Two halves of a clamp ring are joined on one side by this part, which lets each half turn on its own pin and holds them together when the clamp is tight. Distances are from either pin's centre.
- Pins: 4.0 mm, loose in 4.1 mm holes in the halves. Under load those holes must stand 15.5 mm apart.
- It lies in a slot in each half. The slot is 3.6 mm wide at its mouth, 5.5 mm before the pin, and narrows to 2.6 mm at 5.5 mm beyond it.
- A blunt wall stands in each slot, 6.7 mm to the side of the pin. The part must turn past it as far as possible when the ring opens.
- Pull: 1.81 kN along the line of the pins.
- Indoors, wiped with alcohol, no rust.
- 100,000 a year.

A flat plate in pure tension suits strip steel, pierced and blanked in one tool. I use 2 mm S355, which leaves 0.3 mm a side at the slot's narrow end.

The holes are 4.2 mm, about twice the thickness, so the punches are sturdy. Pulled tight, the play in the plate's holes and the halves' holes adds 0.2 + 0.1 mm, so I set the centres at 15.2 mm to bring the halves' holes to 15.5 mm.

The ends are round, 10.5 mm across, and clear the wall in the slot by at least 1.4 mm. The weakest section is beside a hole: (10.5 − 4.2) × 2 = 12.6 mm², or 144 MPa at 1.81 kN. The sides are waisted to 7 mm, so the plate turns further before it meets the wall. The waist still has 13.9 mm², more than the section at the holes. Nickel over copper keeps off rust.

CAD program (CadQuery, mm):

```python
"""Link, flat in XY with its holes along X. The origin is midway between the holes, not at a pin's centre."""

from math import asin, cos, sin
import cadquery as cq

JOINT_Y = 2.25  # the halves stand twice this apart when the clamp is tight
EAR_R = 5.5
PIN_Y = JOINT_Y + EAR_R
PIN_HOLE = 4.1
RIVET_D = 4
LINK_W, LINK_T, WAIST_R = 10.5, 2, 12
LINK_HOLE = 4.2  # punched, so wider than the drilled holes
LINK_PITCH = 2 * PIN_Y - (PIN_HOLE - RIVET_D) - (LINK_HOLE - RIVET_D)  # short by the rivets' play, which the pull takes up
WAIST_TURN = asin(LINK_PITCH / (LINK_W + 2 * WAIST_R))
WAIST_Y = (LINK_W / 2 + WAIST_R) * cos(WAIST_TURN)

# where the waist arcs run into the round ends
x = WAIST_R * sin(WAIST_TURN)
y = LINK_W / 2 * cos(WAIST_TURN)
end_x = (LINK_PITCH + LINK_W) / 2

link = (
    cq.Workplane("XY")
    .moveTo(-x, y)
    .threePointArc((0, WAIST_Y - WAIST_R), (x, y))
    .threePointArc((end_x, 0), (x, -y))
    .threePointArc((0, WAIST_R - WAIST_Y), (-x, -y))
    .threePointArc((-end_x, 0), (-x, y))
    .close()
    .pushPoints([(-LINK_PITCH / 2, 0), (LINK_PITCH / 2, 0)])
    .circle(LINK_HOLE / 2)
    .extrude(LINK_T / 2, both=True)
)

result = link
```
